Each cutting gas of our laser cutter, oxygen to 10 bar and nitrogen to 25 bar, needs a block that holds its shut-off valve and pressure switch. One design serves both: 600 a year.

Datum: the inlet's axis at the inner face of a 3 mm panel.
- Inlet: G1/4, through the panel.
- Outlet: a line parallel to the panel, 25 mm below the inlet and 62 mm inward, with G1/4 fittings at both sides. The second gas joins here; a check valve between the two blocks and one at the nitrogen inlet keep either gas out of the other's supply. An unused end gets a plug. All G1/4 stubs are 10 mm long.
- Valve: size 08 cartridge from above, 3/4-16 UNF, fed at its side 16 mm below its hexagon, outlet at its nose. O-rings seal in a 20.6 mm cone of 15° and a 12.7 mm nose bore; the nose ring is 13.5 mm across. Coil diameter 36.
- Switch: G1/8, hexagon 22, from above, on the supply side.
- Panel slots for M5, 18 mm left and right, 25 below.

Room: 46 mm below the inlet, 100 inward, and 104 above, of which the valve takes 61.

Oxygen under pressure decides the material: aluminium or steel can catch fire in it, and brass hardly does. I mill the block from C360 bar, 56 x 55 x 85 mm, and clean it for oxygen.

A 6 mm bore leads from the inlet to the side of the valve's cavity, and a 4 mm hole links it to the switch. From the nose, another 6 mm bore drops into a 7 mm gallery right across the block. With G1/4 at both ends, the gallery lets two blocks share one outlet. The G1/4 threads are 14 mm deep for the 10 mm stubs.

The nose bore opens with a cone 13.8 mm wide, so the 13.5 mm O-ring enters without being cut. The switch stands 34 mm from the valve; coil and hexagon need 18 + 12.7 = 30.7.

The thinnest outer wall, 7.4 mm, lies under the gallery's threads. It is thicker than the bore's radius, so at 25 bar it sees up to 2.5 x (14² + 6.6²) / (14² - 6.6²) = 3.9 MPa, which is little for brass. The two M5 holes are blind, 12 mm deep, and meet no gas passage.

The part in FreeCAD (millimetres):

```python
"""Valve block. Origin: 39 mm below the inlet's axis, at the panel's inner face; x along the panel, y up, z inward."""

import math
import FreeCAD as App
import Part
from FreeCAD import Vector


def both(half):
    return (-half, half)


G_QUARTER, G_EIGHTH, CARTRIDGE = (13.16, 1.337), (9.73, 0.907), (19.05, 1.588)  # G1/4 and G1/8 to ISO 228, 3/4-16 UNF: diameter, pitch
STUB = 10  # length of the fittings' threads
VALVE_BLOCK = (56, 55, 85)
VALVE_BLOCK_HOLES = [(-18, 14), (18, 14)]
INLET_HIGH, GALLERY_HIGH, SWITCH_DEEP, VALVE_DEEP = 39, 14, 28, 62
CAVITY, CAVITY_D = (14, 19.5, 29), (17.5, 12.7)  # size 08: depth of the thread, the chamber and the nose; bores of the last two
CAVITY_CONES = [(0, 20.6, CARTRIDGE[0], 15), (CAVITY[1], 13.8, CAVITY_D[1], 20)]  # seat of the upper O-ring to ISO 11926, and lead-in for the nose's: depth, both diameters, angle
GAS_BORE = 6
SIDES = (-1, 1)
UP = Vector(0, 0, 1)
RIGHT = Vector(1, 0, 0)
REAR = Vector(0, 1, 0)


def rods(axis, centres, d, span):
    low, length = min(span), max(span) - min(span)
    direction = {"X": RIGHT, "Y": REAR, "Z": UP}[axis]
    shapes = []
    for u, v in centres:
        base = {"X": Vector(low, u, v), "Y": Vector(u, low, v), "Z": Vector(u, v, low)}[axis]
        shapes.append(Part.makeCylinder(d / 2, length, base, direction))
    return shapes


wide, high, deep = VALVE_BLOCK
body = Part.makeBox(wide, high, deep, Vector(-wide / 2, 0, 0))
body = body.cut(rods("Z", [(0, INLET_HIGH)], G_QUARTER[0], (0, STUB + 4)))
body = body.cut(rods("Z", [(0, INLET_HIGH)], GAS_BORE, (0, VALVE_DEEP)))
for d, at, down in ((G_EIGHTH[0], SWITCH_DEEP, STUB + 1), (4, SWITCH_DEEP, high - INLET_HIGH),
                    (CARTRIDGE[0], VALVE_DEEP, CAVITY[0]), (CAVITY_D[0], VALVE_DEEP, CAVITY[1]), (CAVITY_D[1], VALVE_DEEP, CAVITY[2]), (GAS_BORE, VALVE_DEEP, high - GALLERY_HIGH)):
    body = body.cut(rods("Y", [(0, at)], d, (high - down, high)))
for down, mouth, bore, angle in CAVITY_CONES:
    length = (mouth - bore) / 2 / math.tan(math.radians(angle))
    body = body.cut(Part.makeCone(mouth / 2, bore / 2, length, Vector(0, high - down, VALVE_DEEP), -REAR))
body = body.cut(rods("X", [(GALLERY_HIGH, VALVE_DEEP)], 7, both(wide / 2)))
for s in SIDES:
    body = body.cut(rods("X", [(GALLERY_HIGH, VALVE_DEEP)], G_QUARTER[0], (s * wide / 2, s * (wide / 2 - STUB - 4))))
body = body.cut(rods("Z", VALVE_BLOCK_HOLES, 5, (0, 12)))

result = body.removeSplitter()
Part.show(result)
```
